- Shuts the overload release at the root of a finger chain in a hand mobiliser, so that nothing inside can fall out.
- Datum: the flat top of the block it closes, with the bar's axis at the origin and the chain toward +x.
- Block: 13 mm wide, from x = -9 to 8.5, plus a horn 7.5 mm wide that reaches y = 14.5.
- Inside, just under the top: a turning hub 9.96 mm across at the origin, a spring along the horn, and two rope ends at (5.8, ±4.25).
- A hexagonal bar, 5.8 mm over its corners, passes through the hub and turns against the block when the release lets go.
- The first link swings about x = 11; its end has a 4.1 mm radius.
- The block has M1.6 threads at (-6.3, ±4.2).
- No load beyond keeping the contents in. The next block is 17 mm away.
- 800 a year.

The lid only has to cover, so it is a flat plate, laser-cut from 1.5 mm 6061-T6, tumbled and anodised.

Its outline follows the block and horn, which closes the spring's room and leaves no ledge. The bar's hole is 6.2 mm: wide enough for the hexagon's corners to turn in, and far smaller than the 9.96 mm hub, which it keeps in its recess.

At the front a 4.5 mm radius is cut away round the link's pivot. That leaves 0.4 mm to the swinging link, while the rope ends stay covered.

Two M1.6 screws at the rear hold it. Their 1.8 mm holes are drilled and countersunk in a jig after cutting. The 1.5 mm thickness takes the whole countersink, about 0.9 mm deep, so the heads lie flush.

CAD program (FreeCAD, mm):

```python
"""Mount lid."""

import FreeCAD as App
import Part
from FreeCAD import Vector

SIDES = (1, -1)  # +y, where the horn is, and -y, toward the hand
CLEAR = {1.6: 1.8, 2: 2.4, 2.5: 2.9, 3: 3.4}  # ISO 273 holes
SUNK = 2.24  # ISO 10642 head over thread
PITCH = 8.5
CHEEK_R = 4.1
LUG_L = 3.5
LINK_GAP = 0.2
LUG_BACK = (PITCH - LUG_L) / 2
MOUNT_W, MOUNT_BACK, MOUNT_PIVOT, MOUNT_CORNER = 13, 9, 11, (1.6, 1.2)
LID_T = 1.5
MOUNT_FRONT = MOUNT_PIVOT - LUG_BACK
LID_SCREWS, LID_SCREW = [(-6.3, s * 4.2) for s in SIDES], (1.6, 5)
HEX_MOUTH = 6.2
MOUNT_R = 1.6
HORN_L, HORN_W = 14.5, 7.5  # it holds the release spring


def mount_outline(height):
    """The block, with the spring's horn on the side away from the hand."""
    flank = [(-MOUNT_BACK, MOUNT_W / 2), (MOUNT_FRONT - MOUNT_CORNER[0], MOUNT_W / 2), (MOUNT_FRONT, MOUNT_W / 2 - MOUNT_CORNER[1])]
    points = [Vector(x, -y, 0) for x, y in flank] + [Vector(x, y, 0) for x, y in flank[::-1]]
    block = Part.Face(Part.makePolygon(points + points[:1])).extrude(Vector(0, 0, height))
    horn = Part.makeBox(HORN_W, HORN_L, height, Vector(-HORN_W / 2, 0, 0))
    block = block.fuse(horn).removeSplitter().Solids[0]

    def upright(shape):
        return [e for e in shape.Edges if abs(e.CenterOfMass.z - height / 2) < 0.01]

    block = block.makeFillet(0.6, [e for e in upright(block) if abs(e.CenterOfMass.x + MOUNT_BACK) < 0.01])
    return block.makeFillet(MOUNT_R, [e for e in upright(block) if abs(abs(e.CenterOfMass.x) - HORN_W / 2) < 0.01])


lid = mount_outline(LID_T)
lid = lid.cut(Part.makeCylinder(HEX_MOUTH / 2, LID_T))
lid = lid.cut(Part.makeCylinder(CHEEK_R + 2 * LINK_GAP, LID_T, Vector(MOUNT_PIVOT, 0, 0)))

hole_r, head_r = CLEAR[LID_SCREW[0]] / 2, SUNK * LID_SCREW[0] / 2
sink = head_r - hole_r  # 90 degree countersink
for x, y in LID_SCREWS:
    lid = lid.cut(Part.makeCylinder(hole_r, LID_T, Vector(x, y, 0)))
    lid = lid.cut(Part.makeCone(hole_r, head_r, sink, Vector(x, y, LID_T - sink)))

result = lid
Part.show(result)
```
